A toy drone's camera looks out through the front wall of its two-part cage. This part closes the wall there and holds the camera, with no adjustment on the line.

Sizes in mm, from the lens axis and the wall's outside. The camera is 6.0 square and 3.3 long, with a 4.2 barrel standing 0.8 out in front. The wall's opening is 8.0 wide at its narrowest and runs from 6.5 below the axis to 5.6 above. The wall's inside lies 0.7 to 0.9 back. Behind it, the rims of the two cage halves form ledges 5.5 below and 5.25 above the axis, and the opening is cut into their fronts too, to 1.05 back; the halves close from below and above. Further in is a pocket 8.2 wide, whose back is 5.25 from the wall's outside.

The craft weighs 23 g and falls from 1 m. Quantity: 60,000 a year.

The cage halves close on this part anyway, so I let them hold it and use no screws. The face plate is 7.7 mm wide and fills the opening. Behind it a flange, 9.2 mm wide and 0.8 mm thick, overlaps the wall's edges by about 0.5 mm a side and stands between the two ledges with 0.2 mm of play.

On the back is a square socket, 2.9 mm deep and 6.2 mm wide at its floor. Four pointed ribs, 5.8 mm across, crush on the 6.0 mm camera, which takes up tolerance and centres the lens. Outside, the socket is 7.75 mm wide with round corners that lead it into the pocket.

The barrel stands in a 5.2 mm hole, so its front stays behind the face and a flat knock misses it. A shallow dish and a fine groove form the bezel. All of this lies along the lens axis, so polypropylene in a simple two-part injection mould will do.

The part in CadQuery (millimetres):

```python
"""Lens panel. Seen from the front, x runs to the right, y up and z out of the wall.

The origin lies on the lens axis in the panel's face, 0.1 mm behind the wall's outside.
"""

import math
import cadquery as cq

WALL = 0.7
BORE_DRAFT = 0.6
LEAD_IN = 0.3
BOTTOM_Z = 12.0
SEAM_Z = 18.5
BEAD_Z = 24.1
LATTICE_Z = 23.75
BAR_H = 1.0
FIT = 0.2
CRUSH = 0.1  # how far a pointed rib stands into what it grips
POD_LEAD_IN = 0.35
PANEL_W = 7.7
PANEL_T, PANEL_GAP = 0.85, 0.2
FLANGE_W, FLANGE_T = 9.2, 0.8
HOLDER_W, HOLDER_R = 7.75, 0.8  # the camera holder's round corners lead it into its pocket
BEZEL_D, BEZEL_GROOVE, BEZEL_HOLE, BEZEL_DISH = 7.3, 0.2, 5.2, 0.5
CAMERA_W = 6.0
CAMERA_SEAT = 2.9


def lean(height, angle):
    """How far a drafted face moves over that height."""
    return abs(height) * math.tan(math.radians(angle))


def crush_ribs(width):
    """Four pointed ribs round a part of that width."""
    half = lean(WALL / 2, 30)
    return (
        cq.Sketch()
        .parray(width / 2 - CRUSH, 0, 360, 4)
        .polygon([(0, 0), (WALL / 2, -half), (WALL / 2, half), (0, 0)])
    )


back = PANEL_T + FLANGE_T
socket_outside = cq.Sketch().rect(HOLDER_W, HOLDER_W).vertices().fillet(HOLDER_R).reset()
mouth_w = CAMERA_W + FIT + 2 * lean(CAMERA_SEAT, BORE_DRAFT)

panel = cq.Workplane("XY", origin=(0, BOTTOM_Z - SEAM_Z, -PANEL_T)).box(
    PANEL_W, BEAD_Z - PANEL_GAP - BOTTOM_Z, PANEL_T, centered=(True, False, False)
)

# Flange behind the wall, shut in between the two rims
flange = (
    cq.Workplane("XY", origin=(0, BOTTOM_Z + BAR_H - SEAM_Z, -back))
    .box(FLANGE_W, LATTICE_Z - BOTTOM_Z - BAR_H - FIT, FLANGE_T, centered=(True, False, False))
    .edges("|Z")
    .chamfer(2 * LEAD_IN)
)

# Socket for the camera, with crush ribs and their lead-in
socket = (
    cq.Workplane("XY")
    .workplane(offset=back, invert=True)
    .placeSketch(socket_outside)
    .extrude(CAMERA_SEAT, taper=BORE_DRAFT)
)
mouth = (
    cq.Workplane("XY", origin=(0, 0, -back - CAMERA_SEAT))
    .rect(mouth_w, mouth_w)
    .extrude(CAMERA_SEAT, taper=BORE_DRAFT)
)
ribs = (
    cq.Workplane("XY", origin=(0, 0, -back - CAMERA_SEAT))
    .placeSketch(crush_ribs(CAMERA_W))
    .extrude(CAMERA_SEAT)
)
lead_in = cq.Workplane(
    obj=cq.Solid.makeCone(
        CAMERA_W / 2 + 3 * CRUSH,
        CAMERA_W / 2 - 2 * CRUSH,
        2 * POD_LEAD_IN,
        pnt=cq.Vector(0, 0, -back - CAMERA_SEAT),
    )
)

# Dished bezel inside a fine groove
r, hole = BEZEL_D / 2, BEZEL_HOLE / 2
bezel = (
    cq.Workplane("XZ")
    .moveTo(hole, -BEZEL_DISH)
    .lineTo(hole, -back)
    .lineTo(0, -back)
    .lineTo(0, 0)
    .lineTo(r - 2 * BEZEL_GROOVE, 0)
    .threePointArc(((r + hole) / 2 - BEZEL_GROOVE, -0.3 * BEZEL_DISH), (hole, -BEZEL_DISH))
    .close()
    .revolve(360, (0, 0, 0), (0, 1, 0))
)
groove = (
    cq.Workplane("XZ")
    .polyline([(r - BEZEL_GROOVE, 0), (r - BEZEL_GROOVE / 2, -BEZEL_GROOVE / 2), (r, 0)])
    .close()
    .revolve(360, (0, 0, 0), (0, 1, 0))
)

result = (
    panel.union(flange)
    .union(socket)
    .cut(mouth)
    .union(ribs)
    .cut(lead_in)
    .cut(bezel)
    .cut(groove)
)
```
